Front panel of a charging dock, facing the docked robot. Datum: middle of the dock's footprint, on the floor; y to the back.

- Fits an arched opening in the front shell: 193.3 wide, 142 high, top corners of 57, open at the foot. It is welded in from behind. The shell is 2.5 thick and leans forward by 0.6°: its inside lies at y = −97.9 at the foot and −99.4 at the arch's top.
- The robot's back is an upright cylinder of radius 162 about y = −264.
- Two sprung charging pins at x = ±68, z = 73: 6 mm across, with 8.8 collars whose fronts must stop at y = −109. Springs push 1.6 N each when docked; the caps behind them sit at y = −84.6, each on two 2.2 mm screws, 11 above and below the pin.
- A suction nozzle, 46.2 × 23.2, passes through at z = 36.5. Its duct seats at y = −82, with 2.9 mm screws at (30, 22), (−30, 22) and (−16, 68) in x, z.
- An infrared beacon, 16 × 10, shines through from behind at x = 0, z = 71, and should not be seen.
- V0, near mains parts. 60,000 a year.

The beacon decides the material: black polycarbonate that passes infrared hides it without a separate window, and a V0 grade suits the place.

The sheet is 2.2 mm thick and dished by 9, so its flat middle lies at y = −91.6, at least 10 mm behind the robot's back. A flange, 1.6 thick, reaches 3 mm behind the shell's edge to give the weld its seat. It leans with the shell, 0.1 mm behind it from the foot to the top. An upright flange would seat the weld only near the foot: the shell leans away from it, and the gap would grow to 1.6 mm at the arch's top.

Each pin has a housing that stands forward to y = −113. Its front wall is 4 mm thick with a 6.25 hole, which guides the pin, and the 10 mm bore behind it ends at y = −109 to stop the collar. Bosses above and below take the cap's screws.

Three bosses reach back to the duct's seat. The nozzle's opening is 46.6 × 23.6, with at least 0.2 mm of play all round. A low frame centres the beacon. All of this lies along y, and so does the mould's pull. Where the sheet slopes forward, up to 5 mm of each pin housing shows behind it, on the outer, upper and lower sides. That stretch narrows toward the back by 0.6°; if it narrowed toward the front, as the housing does before the sheet, it would be an undercut of up to 0.05 mm.

CAD program (FreeCAD, mm):

```python
"""Panel."""

import math
import FreeCAD as App
import Part
from FreeCAD import Vector

DRAFT = 0.6
LEAN = math.tan(math.radians(DRAFT))
WALL = 2
SIDES = (1, -1)                                    # the robot's left, its right
BOSS = 5.8
PILOT = 2.3
SMALL_BOSS = 4.8
SMALL_PILOT = 1.75
LEAD_IN = 0.3
CONTACT_X = 68
CONTACT_Z = 73
DOCK_D = 205
DOCK_WALL = 2.5
SHELL_TOP = 200
SHELL_FOOT = 1
BASE_Z = 3
BASE_TOP = BASE_Z + WALL
PANEL_X, PANEL_TOP, PANEL_CORNER, PANEL_Y, DISH = 96.5, 142, 57, -100.6, 9
NOZZLE = (46, 23, 4)
NOZZLE_Z = 36.5
DUCT_Y = (-82, -60)
PANEL_SCREWS = ((30, 22), (-30, 22), (-16, 68))
BEACON, BEACON_Z = (16, 10, 6.8), 71                              # on the middle line, level with the robot's rear receivers


def poly(*corners):
    """A closed wire through corners (point, radius)."""
    arcs, ends = [], []
    for i, (point, radius) in enumerate(corners):
        if not radius:
            arcs.append(None)
            ends.append((point, point))
            continue
        back = (corners[i - 1][0] - point).normalize()
        ahead = (corners[(i + 1) % len(corners)][0] - point).normalize()
        half = back.getAngle(ahead) / 2
        reach = radius / math.tan(half)
        first, last = point + back * reach, point + ahead * reach
        middle = point + (back + ahead).normalize() * (radius / math.sin(half) - radius)
        arcs.append(Part.Arc(first, middle, last).toShape())
        ends.append((first, last))
    edges = []
    for i, arc in enumerate(arcs):
        if arc:
            edges.append(arc)
        edges.append(Part.LineSegment(ends[i][1], ends[(i + 1) % len(ends)][0]).toShape())
    return Part.Wire(edges)


def oblong(x, z, w, h, r, y):
    """An upright rectangle round (x, z), at y."""
    return poly((Vector(x - w / 2, y, z - h / 2), r), (Vector(x + w / 2, y, z - h / 2), r),
                (Vector(x + w / 2, y, z + h / 2), r), (Vector(x - w / 2, y, z + h / 2), r))


def prism(wire, length):
    """An upright outline extruded along y."""
    return Part.Face(wire).extrude(Vector(0, length, 0))


def drafted(x, z, w, h, r, start, end):
    """A rounded block along y, narrowing by the draft from start to end."""
    inset = LEAN * abs(end - start)
    return Part.makeLoft([oblong(x, z, w, h, r, start),
                          oblong(x, z, w - 2 * inset, h - 2 * inset, r - inset, end)], True, True)


def cone(x, z, d, start, end, lean=LEAN):
    """A round pin along y, d across at its start and narrowing to its end."""
    length = abs(end - start)
    return Part.makeCone(d / 2, d / 2 - lean * length, length, Vector(x, start, z), Vector(0, end - start, 0))


def bosses(places, d, start, end):
    """Round bosses, d across at their free end."""
    return [cone(x, z, d + 2 * LEAN * abs(end - start), start, end) for x, z in places]


def bores(places, d, mouth, end):
    """Holes with a lead-in at their mouth."""
    neck = mouth + math.copysign(LEAD_IN + 0.1, end - mouth)
    return [cone(x, z, across, mouth, to, lean) for x, z in places
            for across, to, lean in ((d, end, LEAN), (d + 2 * LEAD_IN, neck, 1))]


def pilots(places, d, mouth, end):
    """Cored holes for thread-forming screws, d across halfway along the screw's grip."""
    return bores(places, d + 2 * LEAN * 1.5 * d, mouth, end)


def taper(z):
    return (SHELL_TOP - z) * LEAN


def panel_outline(margin, y):
    x, top, corner = PANEL_X + margin, PANEL_TOP + margin, PANEL_CORNER + margin
    return poly((Vector(-x, y, BASE_TOP), 0), (Vector(x, y, BASE_TOP), 0),
                (Vector(x, y, top), corner), (Vector(-x, y, top), corner))


def panel_rim(margin, start, end):
    """An arched band round the panel, from 2.3 inside its outline to the margin outside it."""
    return prism(panel_outline(margin, start), end - start).cut(prism(panel_outline(-2.3, start), end - start))


def panel_sheet(front, back=None):
    """The black panel's dish, carried round its arch: from front behind its face to back behind it, or to the duct."""
    def curve(behind):
        return [(Vector(r + behind * 0.18 * bool(bend), PANEL_Y + behind + DISH * deep, 0), bend and 36 + bend * behind)
                for r, deep, bend in ((0, 1, 0), (18, 1, 1), (43, 0, -1), (PANEL_CORNER, 0, 0))]

    if back:
        rear = curve(back)[::-1]
    else:
        rear = [(Vector(PANEL_CORNER, DUCT_Y[0], 0), 0), (Vector(0, DUCT_Y[0], 0), 0)]
    face = curve(front)
    section = Part.Face(poly(*face, *rear))
    x, z = PANEL_X - PANEL_CORNER, PANEL_TOP - PANEL_CORNER
    half = [section.translated(Vector(x, 0, SHELL_FOOT)).extrude(Vector(0, 0, z - SHELL_FOOT)),
            section.translated(Vector(x, 0, z)).revolve(Vector(x, 0, z), Vector(0, -1, 0), 90)]
    top = section.rotated(Vector(0, 0, 0), Vector(0, -1, 0), 90).translated(Vector(x, 0, z)).extrude(Vector(-2 * x, 0, 0))
    y0, y1 = face[0][0].y, rear[-1][0].y
    middle = Part.makeBox(2 * x, y1 - y0, z - SHELL_FOOT, Vector(-x, y0, SHELL_FOOT))
    mirrored = [s.mirror(Vector(0, 0, 0), Vector(1, 0, 0)) for s in half]
    return middle.multiFuse([top] + half + mirrored).removeSplitter()


CONTACT_BACK = PANEL_Y + DISH + 7
DOCK_CONTACTS = [(side * CONTACT_X, CONTACT_Z) for side in SIDES]
CONTACT_CAP_SCREWS = [(x, z + s * 11) for x, z in DOCK_CONTACTS for s in SIDES]

flat, nose, behind = PANEL_Y + DISH, -113, -DOCK_D / 2 + taper(SHELL_FOOT) + DOCK_WALL + 0.1
sheet = panel_sheet(0, 2.2)

# A flange behind the front shell, leaning with it
solids = [panel_rim(0.05, PANEL_Y + 1, behind)]
lean = (150 - SHELL_FOOT) * LEAN
slab = Part.Face(poly((Vector(-110, behind, SHELL_FOOT), 0), (Vector(-110, behind + 1.6, SHELL_FOOT), 0),
                      (Vector(-110, behind + 1.6 - lean, 150), 0), (Vector(-110, behind - lean, 150), 0))).extrude(Vector(220, 0, 0))
solids.append(panel_rim(3, PANEL_Y, behind + 2).common(slab))

# Housings of the sprung contacts, narrowing both ways from the sheet
inside = panel_sheet(1)
for x, z in DOCK_CONTACTS:
    solids.append(drafted(x, z, 13.6, 14.6, 4, flat + 1, nose).cut(inside))
    solids.append(drafted(x, z, 13.6, 14.6, 4, PANEL_Y, flat + 1).common(inside))
solids += bosses(DOCK_CONTACTS, 12.6, flat + 1, CONTACT_BACK)
cuts = [cone(x, z, 10, CONTACT_BACK, nose + 4) for x, z in DOCK_CONTACTS]
cuts += [Part.makeCylinder(6.25 / 2, 4, Vector(x, nose, z), Vector(0, 1, 0)) for x, z in DOCK_CONTACTS]

# Bosses for the caps and the duct, and a frame that centres the beacon
solids += [cone(x, z, SMALL_BOSS + 0.3, PANEL_Y, CONTACT_BACK).common(inside) for x, z in CONTACT_CAP_SCREWS]
solids += bosses(PANEL_SCREWS, BOSS, flat + 1, DUCT_Y[0])
frame = prism(oblong(0, BEACON_Z, BEACON[0] + 2.6, BEACON[1] + 2.6, 1, flat + 1), 3)
solids.append(frame.cut(prism(oblong(0, BEACON_Z, BEACON[0] + 0.2, BEACON[1] + 0.2, 0, flat + 1), 3)))
cuts += pilots(CONTACT_CAP_SCREWS, SMALL_PILOT, CONTACT_BACK, CONTACT_BACK - 6.5)
cuts += pilots(PANEL_SCREWS, PILOT, DUCT_Y[0], flat + 1.5)
cuts.append(prism(oblong(0, NOZZLE_Z, NOZZLE[0] + 0.6, NOZZLE[1] + 0.6, NOZZLE[2] + 0.3, flat - 1), 4))

result = sheet.multiFuse(solids).removeSplitter().cut(cuts).removeSplitter()
Part.show(result)
```
